We need the base of a micro servo's case. It closes the electronics, clamps the lead and backs up the position sensor. Datum: middle of the base, z up, x toward the lead.

- Case above: joint 22.8 x 12.2 mm at z 4.8, inner faces x ±10.3, y ±5.0.
- Motor at x -6.2: 10 mm across, 8 mm over flats facing ±x, down to z 2.9; rear boss to z 1.8.
- Board: x -10.2 to 9.3, 10 mm wide, underside z 2.1. Its corners are cut at 45° to clear the screws and their posts, by 2.4 mm at the motor end and 1.75 mm at the lead end. Soldered terminals reach down to z 1.4. At x 5.4 both edges have notches 3 mm wide, in to y ±3.7.
- Sensor at x 5.4: 9.4 mm wide, underside z 11.4. It passes on a 30 N push when the user fits an arm.
- Lead: three 1.2 mm cores side by side, out at the +x end directly under the joint.
- Four 1 mm screws from below at (±10, ±4.7), heads 2 x 0.75 mm, not to stand proud.

Dry, 0 to 55 °C; 1,000,000 a year.

The push on the sensor is the main load, and the board lies in its way. Two props therefore rise from the side walls through the board's notches to z 11.35, just under the sensor. Each bears on about 2.4 x 0.75 mm, so 30 N gives roughly 8 MPa. Above the joint they run 0.05 mm inside the upper case's walls, which also sets the cover sideways. Two tongues at the lead end help to place it.

I mould it in ABS as a tray with a 1 mm base and 1 mm walls. The room steps in at z 1.9 to form four plinths, 0.2 mm under the board's corners.

The lead's notch is 3.7 mm wide and 1.2 mm deep, as thick as the cores. A rib 0.2 mm high across it bites into the insulation once the joint closes, so a light pull doesn't reach the solder.

The corners are cut away 0.8 mm deep, so the screw heads stay inside the base.

CAD program (CadQuery, mm):

```python
"""Bottom cover. z = 0 is the servo's base."""

import math
import cadquery as cq

LENGTH = 22.8  # at the joint; the body fits the 9 g micro servo bay
WIDTH = 12.2
CORNER_R = 0.6
EDGE_R = 0.25
INNER_R = 0.25
DRAFT = 0.5
WALL = 1
MIDDLE_WALL = 1.1
JOINT_Z = 4.8  # bottom cover to middle case
DECK_Z = 16  # top of the middle case, the one above this cover
DECK_T = 1.1
DIMPLE_D = 1.3  # the gate lies sunk in it
DIMPLE_DEEP = 0.1
PILOT_PLAY = 0.05
PILOT_T = 0.8
PILOT_H = 0.8
PILOT_LEAD = 0.3
TONGUE_W = 1.2
TONGUE_Y = 2.6
SCREW_INSET = 1.4
SCREW_CLEAR_D = 1.3
SCREW_SEAT_Z = 0.8
HEAD_ROOM_R = 1.1
POST_R = 1.4
POST_SLIT_W = 1.1
PLINTH_R = 2.2
SCREW_X = LENGTH / 2 - SCREW_INSET
SCREW_Y = WIDTH / 2 - SCREW_INSET
CORNERS = [(sx, sy) for sx in (1, -1) for sy in (1, -1)]
SCREWS = [(sx * SCREW_X, sy * SCREW_Y) for sx, sy in CORNERS]
MESH_A = dict(module=0.2, pinion=9, wheel=47)  # the servo's first and last gear pairs; here they only place the motor
MESH_OUT = dict(module=0.4, pinion=7, wheel=23)
OUTPUT_X = LENGTH / 2 - 6
PIN_X = OUTPUT_X - MESH_OUT["module"] * (MESH_OUT["pinion"] + MESH_OUT["wheel"]) / 2
MOTOR_X = PIN_X - MESH_A["module"] * (MESH_A["pinion"] + MESH_A["wheel"]) / 2
FLOAT = 0.05  # between the props and the potentiometer
MOTOR_D = 10
MOTOR_ROOM = 0.3  # across the pocket's mouth
MOTOR_FLATS = 8
MOTOR_L = 12
UNDER_DECK_Z = DECK_Z - DECK_T
MOTOR_POSTS = [(y, math.degrees(math.atan2(-y, MOTOR_X + SCREW_X))) for y in (SCREW_Y, -SCREW_Y)]  # each faces the motor
POT_H = 3.5
POT_PROP = (2.6, 1.25)  # two props of the bottom cover stand under its body, and take the push that fits a horn
POT_PROP_LEAD = 0.2
POT_PROP_Y = WIDTH / 2 - WALL - POT_PROP[1]  # their inner faces
BOARD_T = 0.8
BOARD_FLOAT = 0.2
BOARD_TOP_Z = UNDER_DECK_Z - MOTOR_L
BOARD_Z = BOARD_TOP_Z - BOARD_T
WIRE_D = 1.2
LEAD_NOTCH_W = 3.7
LEAD_GRIP = (0.5, 0.2)  # a rib in the notch bites into the insulation


def drawn_in(height):
    """How far a drafted wall leans in over that height."""
    return height * math.tan(math.radians(DRAFT))


def corner_blocks(radius, z, height, taper=0):
    """Four blocks that fill the corners, each rounded about its screw."""
    return (
        cq.Workplane("XY", origin=(0, 0, z))
        .pushPoints([(sx * (SCREW_X + radius), sy * (SCREW_Y + radius)) for sx, sy in CORNERS])
        .rect(2 * radius, 2 * radius)
        .offset2D(radius)
        .extrude(height, taper=taper)
    )


def case_room(z, depth, wall=WALL, post_r=POST_R):
    """The room inside the walls, between the four screw posts, from z down."""
    posts = corner_blocks(post_r + drawn_in(depth), z - depth, depth, DRAFT)
    return (
        cq.Workplane("XY", origin=(0, 0, z))
        .rect(LENGTH - 2 * wall, WIDTH - 2 * wall)
        .extrude(-depth, taper=DRAFT)
        .cut(posts)
    )


def motor_pocket(depth):
    flats = (
        cq.Workplane("XY", origin=(MOTOR_X, 0, JOINT_Z))
        .rect(MOTOR_FLATS + MOTOR_ROOM, WIDTH)
        .extrude(-depth, taper=DRAFT)
    )
    return (
        cq.Workplane("XY", origin=(MOTOR_X, 0, JOINT_Z))
        .circle((MOTOR_D + MOTOR_ROOM) / 2)
        .extrude(-depth, taper=DRAFT)
        .intersect(flats)
    )


def post_slit(depth):
    return (
        cq.Workplane("XY", origin=(POST_R / 2, 0, JOINT_Z))
        .rect(POST_R, POST_SLIT_W)
        .extrude(-depth, taper=DRAFT)
    )


def pot_prop():
    """A rib on the bottom cover's side wall, which goes on up inside the middle case."""
    wide, top = POT_PROP[0], UNDER_DECK_Z - POT_H - FLOAT
    lean = drawn_in(JOINT_Z - WALL)
    inner = POT_PROP_Y + lean
    outer = WIDTH / 2 - MIDDLE_WALL - PILOT_PLAY
    deep = POT_PROP[1] + WALL / 2
    lower = (
        cq.Workplane("XY", origin=(0, POT_PROP_Y + deep / 2, WALL))
        .rect(wide, deep)
        .extrude(JOINT_Z - WALL, taper=DRAFT)
    )
    upper = (
        cq.Workplane("XY", origin=(0, (inner + outer) / 2, JOINT_Z))
        .rect(wide - 2 * lean, outer - inner)
        .extrude(top - JOINT_Z, taper=DRAFT)
        .faces(">Z")
        .edges(">Y")
        .chamfer(POT_PROP_LEAD)
    )
    return lower.union(upper)


plinth = BOARD_Z - BOARD_FLOAT
inner_x = LENGTH / 2 - MIDDLE_WALL - PILOT_PLAY

cover = (
    cq.Workplane("XY", origin=(0, 0, JOINT_Z))
    .rect(LENGTH - 2 * CORNER_R, WIDTH - 2 * CORNER_R)
    .offset2D(CORNER_R)
    .extrude(-JOINT_Z, taper=DRAFT)
    .faces("<Z")
    .edges()
    .fillet(EDGE_R)
)

# the room steps in at four plinths, which lie under the board's corners
lower_room = (
    case_room(plinth, plinth - WALL, WALL + drawn_in(JOINT_Z - plinth), PLINTH_R)
    .faces("<Z")
    .edges()
    .fillet(INNER_R)
)
cover = (
    cover.cut(case_room(JOINT_Z, JOINT_Z - plinth))
    .cut(motor_pocket(JOINT_Z - plinth))
    .cut(lower_room)
)

# two tongues that set it in the middle case
lean = drawn_in(JOINT_Z - WALL)
tongue_roots = (
    cq.Workplane("XY", origin=(0, 0, WALL))
    .pushPoints([(inner_x, sy * (TONGUE_Y + TONGUE_W / 4)) for sy in (1, -1)])
    .rect(2 * PILOT_T, 1.5 * TONGUE_W)
    .extrude(JOINT_Z - WALL, taper=DRAFT)
)
tongues = (
    cq.Workplane("XY", origin=(0, 0, JOINT_Z))
    .pushPoints([(inner_x - (PILOT_T - lean) / 2, sy * (TONGUE_Y + lean)) for sy in (1, -1)])
    .rect(PILOT_T - lean, TONGUE_W)
    .extrude(PILOT_H)
    .faces(">Z")
    .edges(">X")
    .chamfer(PILOT_LEAD)
)
cover = cover.union(tongue_roots).union(tongues)

# two props under the potentiometer
for turn in (0, 180):
    cover = cover.union(pot_prop().rotate((0, 0, 0), (0, 0, 1), turn).translate((OUTPUT_X, 0, 0)))

# the notch that pinches the lead
notch = cq.Workplane("XY", origin=(LENGTH / 2, 0, JOINT_Z - WIRE_D)).box(
    4 * WALL, LEAD_NOTCH_W, WIRE_D, centered=(True, True, False)
)
grip = cq.Workplane("XY", origin=((LENGTH - WALL) / 2, 0, JOINT_Z - WIRE_D)).box(
    LEAD_GRIP[0], LEAD_NOTCH_W, LEAD_GRIP[1], centered=(True, True, False)
)
cover = cover.cut(notch).union(grip)

# the gate lies sunk in the base
cover = cover.cut(cq.Workplane(obj=cq.Solid.makeCone(DIMPLE_D / 2, DIMPLE_D / 2 - DIMPLE_DEEP, DIMPLE_DEEP)))

# open corners for the screws' heads
cover = cover.cut(corner_blocks(HEAD_ROOM_R, 0, SCREW_SEAT_Z))
cover = cover.cut(cq.Workplane("XY").pushPoints(SCREWS).circle(SCREW_CLEAR_D / 2).extrude(JOINT_Z))

# above the plinths, the two holes beside the motor are open to its pocket
for y, angle in MOTOR_POSTS:
    cover = cover.cut(post_slit(JOINT_Z - plinth).rotate((0, 0, 0), (0, 0, 1), angle).translate((-SCREW_X, y, 0)))

result = cover
```
